A single-stage planetary gearhead of 25 Nm needs its planets, three in each unit and 600 a year. Each runs between a sun of 27 teeth and a ring gear of 69, both module 0.7 with a 20° pressure angle. The carrier's pins are 6 mm in diameter, hardened and ground, and stand 16.8 mm from the main axis.

Along the pin, measured from its head, the free length to the next spacer is 9.4 mm. The sun's teeth run from 0.2 to 9.2.

With the motor at 3,000 rpm a planet turns at about 2,800 rpm on its pin, and at full torque it presses on the pin with 25/(3 × 0.0168) = 496 N. The drive reverses constantly, so both flanks work. Grease lubrication; backlash of 0.04 module in each mesh.

A sun of 27 and a ring of 69 leave 21 teeth for the planet. It is 9 mm wide, to match the sun, with 0.2 mm of running room at each end.

At 2,800 rpm under 496 N I want rolling contact, so the planet turns on a needle cage, 6 x 9 x 8. The needles run directly on the pin and in the planet's own bore. A separate outer ring would not fit: the tooth roots lie at 12.95 mm, and a 9 mm bore leaves a rim of just under 2 mm.

Bore and teeth both have to be hard and the thin rim tough, hence 16MnCr5, case-hardened. Each mesh carries 248 N, or 248/(9 × 0.7) = 39 N/mm² on width times module.

The blank is turned and hobbed; the bore is ground after hardening. It has a lead-in at both ends, and the tooth ends are chamfered, so the planet can go on either way round.

The part in FreeCAD (millimetres):

```python
"""Gearhead planet. z = 0 is its end face towards the pin's head, 0.2 from the head; z rises towards the spacer."""

import math
import FreeCAD as App
import Part
from FreeCAD import Vector

EDGE = 0.3  # lead-in on bored seats and the ends of teeth
BACKLASH = 0.04  # of the module, in each mesh; half of it comes off each gear
MODULE = 0.7
PLANET = 21
NEEDLE_OUTER = 9
PLANET_WIDE = 9


def flank(module, teeth, top, bottom, backlash, steps=1):
    """An involute flank as (radius, angle from the tooth's middle), from the root to the tip, with so many steps on each side of the pitch circle."""
    pitch, angle = module * teeth / 2, math.radians(20)
    base, root, tip = pitch * math.cos(angle), pitch - bottom * module, pitch + top * module
    start = base if base > root + 0.05 else root

    def half(r):
        press = math.acos(min(base / r, 1))
        return (math.pi / 2 - backlash / 2) / teeth + math.tan(angle) - angle - math.tan(press) + press

    radii = [low + (high - low) * k / steps for low, high in ((start, pitch), (pitch, tip)) for k in range(steps)]
    return [(r, half(r)) for r in [root] * (start > root) + radii + [tip]]


def gear(module, teeth, top=1, bottom=1.25, backlash=BACKLASH):
    """A spur gear's outline, with a tooth on +x."""
    side = flank(module, teeth, top, bottom, backlash, 2)

    def points(way, turn):
        return [Vector(r * math.cos(turn + way * a), r * math.sin(turn + way * a), 0) for r, a in side]

    edges = []
    for k in range(teeth):
        turn = 2 * math.pi * k / teeth
        up, down = points(-1, turn), points(1, turn)
        following = points(-1, 2 * math.pi * ((k + 1) % teeth) / teeth)
        if len(up) > 5:
            edges.append(Part.LineSegment(up[0], up[1]).toShape())
        edges.append(Part.Arc(*up[-5:-2]).toShape())
        edges.append(Part.Arc(*up[-3:]).toShape())
        edges.append(Part.LineSegment(up[-1], down[-1]).toShape())
        edges.append(Part.Arc(down[-1], down[-2], down[-3]).toShape())
        edges.append(Part.Arc(down[-3], down[-4], down[-5]).toShape())
        if len(down) > 5:
            edges.append(Part.LineSegment(down[1], down[0]).toShape())
        edges.append(Part.LineSegment(down[0], following[0]).toShape())
    return Part.Face(Part.Wire(edges))


def make_teeth(module, teeth, wide):
    """A row of teeth, with their ends chamfered."""
    end_r = module * (teeth + 2) / 2 - EDGE
    row = gear(module, teeth).extrude(Vector(0, 0, wide))
    for cone in (Part.makeCone(end_r, end_r + wide, wide), Part.makeCone(end_r + wide, end_r, wide)):
        # the cone's seam lies in a gap between teeth
        row = row.common(cone.rotated(Vector(0, 0, 0), Vector(0, 0, 1), 180 / teeth))
    return row


def make_gearhead_planet():
    planet = make_teeth(MODULE, PLANET, PLANET_WIDE)
    r = NEEDLE_OUTER / 2
    planet = planet.cut(Part.makeCylinder(r, PLANET_WIDE + 2, Vector(0, 0, -1)))
    planet = planet.cut(Part.makeCone(r + EDGE, r - EDGE, 2 * EDGE))
    return planet.cut(Part.makeCone(r - EDGE, r + EDGE, 2 * EDGE, Vector(0, 0, PLANET_WIDE - 2 * EDGE)))


result = make_gearhead_planet()
Part.show(result)
```
